- Job: carries the tilt axle of a motorized camera jib above its tripod foot.
- Datum: the horizontal tilt axis, where it meets the axle's flat end face.
- Axle: end face 44 mm across, with an M8 thread on the axis that begins 26 mm inside. Two 5 mm dowels, 17.5 mm to either side at axis height, stand 6 mm out of the face.
- Foot: its upright end face is 44 mm wide and lies 2 mm beyond the axle's face, away from the axle. Its top is 96 mm below the axis and its underside 120 mm below. Four M4 threads, 10 mm deep, sit 13 mm to either side, at 102.5 and 112.5 mm below.
- Load: 24 N m bending the part toward the axle side; up to 17 N m of twist about the tilt axis.
- Used outdoors in dry weather. It should be light.
- 1,000 a year.

The part joins two parallel faces 2 mm apart, so a plate milled from 6061-T6 flat bar suits it; it is black anodised. It is 14 mm thick and 44 mm wide, like both neighbours. A 2 mm rebate sets its shoulder on top of the foot, so the four M4 screws needn't carry the weight by friction alone.

A pocket of 34 x 68 mm, 11 mm deep, saves mass. It leaves a 3 mm skin and two 5 mm ribs. That section has about 4,150 mm⁴, and 24 N m stress the ribs' edges with 24,000 x 9.3 / 4,150 = 54 MPa, well below yield.

The dowels bear the twist: 17 N m over 35 mm is 486 N each. One sits in a round hole and places the axle. The other sits in a slot 5.03 mm wide, in line with the first, so a small error in their distance doesn't stop assembly.

The part in build123d (millimetres):

```python
"""Upright."""

import math
from build123d import *

AXIS_Z = 120
DOWEL_PLAY, DOWEL_FLOAT = 0.03, 0.5  # the second of two dowels stands in a slot: its play across, and the length of the straight flanks
CLEAR = {3: 3.4, 4: 4.5, 5: 5.5, 6: 6.6, 8: 9}
COUNTERBORE = {3: 6, 4: 7.5, 5: 9.5}
FOOT_H = 24
UPRIGHT_T = 14
REBATE = 2
FOOT_SCREWS = [(y, z) for y in (-13, 13) for z in (7.5, 17.5)]
UPRIGHT_BEVEL, UPRIGHT_HEEL = 11, 8
UPRIGHT_POCKET, UPRIGHT_POCKET_Z, UPRIGHT_POCKET_DEPTH = (34, 68), 61, 11
BARREL_D = 44
DOWEL_R = 17.5
AXLE_DOWEL, AXLE_DOWEL_DEPTH, AXLE_DOWEL_LEAD_IN = (5, 12), 6.5, 0.3  # the pin, and its hole and slot in the upright
DOWN = (Align.CENTER, Align.CENTER, Align.MAX)
X = Vector(1, 0, 0)
Y = Vector(0, 1, 0)


def facing(x, y, z, way):
    """A place whose z points along way: the mouth of a hole, or the seat of a screw."""
    return Plane((x, y, z), z_dir=way).location


def nearest(shapes, *points):
    return [min(shapes, key=lambda s: math.dist(tuple(s.center())[: len(p)], p)) for p in points]


def bore(d, depth, lead_in=0):
    Cylinder(d / 2, depth, align=DOWN, mode=Mode.SUBTRACT)
    if lead_in:
        Cone(d / 2, d / 2 + lead_in, lead_in, align=DOWN, mode=Mode.SUBTRACT)


def counterbored(d, depth, sunk):
    bore(CLEAR[d], depth)
    bore(COUNTERBORE[d], sunk)


def dowel_slot(mouth, d, depth, lead_in):
    """Holds a dowel across, and leaves it free along the x of the mouth's plane, which lies in line with the other dowel."""
    with BuildSketch(mouth.offset(-lead_in)) as slot:
        SlotCenterToCenter(DOWEL_FLOAT, d + DOWEL_PLAY)
    extrude(slot.sketch, amount=lead_in - depth, mode=Mode.SUBTRACT)
    extrude(slot.sketch, amount=lead_in, taper=-45, mode=Mode.SUBTRACT)


r = BARREL_D / 2
with BuildPart() as upright:
    with BuildSketch(Plane.YZ):
        Circle(r)
        Rectangle(BARREL_D, AXIS_Z, align=(Align.CENTER, Align.MAX))
    extrude(amount=UPRIGHT_T)
    with BuildSketch(Plane.XZ) as flank:
        Polygon((0, r), (0, FOOT_H - AXIS_Z), (REBATE, FOOT_H - AXIS_Z), (REBATE, -AXIS_Z), (UPRIGHT_T, -AXIS_Z), (UPRIGHT_T, r - UPRIGHT_BEVEL), (UPRIGHT_T - UPRIGHT_BEVEL - 1, r + 1), (0, r + 1), align=None)
        fillet(nearest(flank.vertices(), (UPRIGHT_T, -AXIS_Z)), UPRIGHT_HEEL)
    extrude(amount=BARREL_D, both=True, mode=Mode.INTERSECT)
    with BuildSketch(Plane.YZ):
        with Locations((0, UPRIGHT_POCKET_Z - AXIS_Z)):
            RectangleRounded(*UPRIGHT_POCKET, 8)
    extrude(amount=UPRIGHT_POCKET_DEPTH, mode=Mode.SUBTRACT)
    with Locations(facing(UPRIGHT_T, 0, 0, X)):
        bore(CLEAR[8], UPRIGHT_T)
    with Locations(*[facing(UPRIGHT_T, y, z - AXIS_Z, X) for y, z in FOOT_SCREWS]):
        counterbored(4, UPRIGHT_T, 4.5)
    with Locations(facing(0, -DOWEL_R, 0, -X)):  # one dowel places the axle, and both bear its torque
        bore(AXLE_DOWEL[0], AXLE_DOWEL_DEPTH, AXLE_DOWEL_LEAD_IN)
    dowel_slot(Plane((0, DOWEL_R, 0), x_dir=Y, z_dir=-X), AXLE_DOWEL[0], AXLE_DOWEL_DEPTH, AXLE_DOWEL_LEAD_IN)

result = upright.part
```
